Three of these fingers, on a small servo gripper, hold machined parts of up to 3.6 kg from outside. Datum: middle of the jaw; x outward, z = 0 on the jaw's face, the work below.

- Jaw: 40 mm long; M4 threads, 12 mm deep, at x = 0 and -13, each with a centring sleeve 6 mm in diameter and 5 mm long, half in each piece.
- The work's rim lies at x = 12 and is gripped between z = -43 and -62.
- Grip: 233 N a finger at most, pushing it outward.
- If the grip slips, the finger should still hook the work's edge by 3 mm.
- Stay within 80 mm of the jaw's face.
- Coolant and chips. 1,200 a year.

A 13 mm wide shank carries a paddle, 24 mm wide and 28 mm long. On a round part its flat face touches along an upright line; its width also suits parts with flat sides.

At its tip a lip stands 3 mm inward, below a short ramp, and hooks under the work if it slips. The back curves in toward the lip, so the tip is slim. The whole finger is 71 mm long.

The highest stress is in the 14 mm high root, at the screw hole: 233 N x 45.5 mm / 278 mm³ = 38 MPa. Pre-hardened 42CrMo4 is far from its limit there, and its hard surface resists wear at the lip and the gripping face. It is milled from plate in three set-ups and phosphated; the inner corners have a 5.5 mm radius, the cutter's own.

Two sleeve seats, 2.6 mm deep, place the finger, so it can be changed without setting it again.

CAD program (CadQuery, mm):

```python
"""Small finger. X runs outward from the jaw's middle; z = 0 lies on the jaw. A narrow shank carries a wide paddle, whose back curves to a lip."""

import cadquery as cq

FINGER_SLEEVE = (4.3, 6, 5)
SMALL_FINGER_W = 13
SMALL_FINGER_H = 14
SMALL_FINGER_L = 71
SMALL_JAW_HOLES = (-13, 0)
SMALL_TAIL, SMALL_GRIP, SMALL_BACK, SMALL_LIP = -20, 12, 29, 3  # from the jaw's middle; the lip hooks under the work
PADDLE_W, PADDLE_L = 24, 28
CLEAR = {2.5: 2.9, 3: 3.4, 4: 4.5, 5: 5.5, 6: 6.6, 8: 9}

root, tip, shank = -SMALL_FINGER_H, -SMALL_FINGER_L, SMALL_FINGER_L - PADDLE_L
lip, ramp, curve = SMALL_GRIP - SMALL_LIP, tip + 2 * SMALL_LIP, (SMALL_BACK, -SMALL_FINGER_L / 2)

finger = (
    cq.Workplane("XZ")
    .moveTo(SMALL_GRIP + SMALL_LIP, tip)
    .lineTo(lip, tip)
    .lineTo(lip, tip + SMALL_LIP)
    .lineTo(SMALL_GRIP, ramp)
    .lineTo(SMALL_GRIP, root)
    .lineTo(SMALL_TAIL, root)
    .lineTo(SMALL_TAIL, 0)
    .lineTo(SMALL_BACK, 0)
    .lineTo(*curve)
    .tangentArcPoint((SMALL_GRIP + SMALL_LIP, tip), relative=False)
    .close()
    .extrude(PADDLE_W / 2, both=True)
    .edges("|Y")
    .edges(cq.selectors.BoxSelector((SMALL_GRIP - 1, -1, ramp - 1), (SMALL_GRIP + 1, 1, root + 1)))
    .fillet(5.5)  # the cutter's radius
)

shank_sides = (
    cq.Workplane("XY")
    .rarray(1, SMALL_FINGER_W + PADDLE_W, 1, 2)
    .rect(3 * SMALL_BACK, PADDLE_W)
    .extrude(-shank)
)

# Each takes half of a centring sleeve.
result = (
    finger.cut(shank_sides)
    .faces(">Z")
    .workplane(origin=(0, 0, 0))
    .pushPoints([(x, 0) for x in SMALL_JAW_HOLES])
    .cboreHole(CLEAR[4], FINGER_SLEEVE[1], FINGER_SLEEVE[2] / 2 + 0.1)
    .faces(">Z")
    .edges("%CIRCLE")
    .chamfer(0.3)
)
```
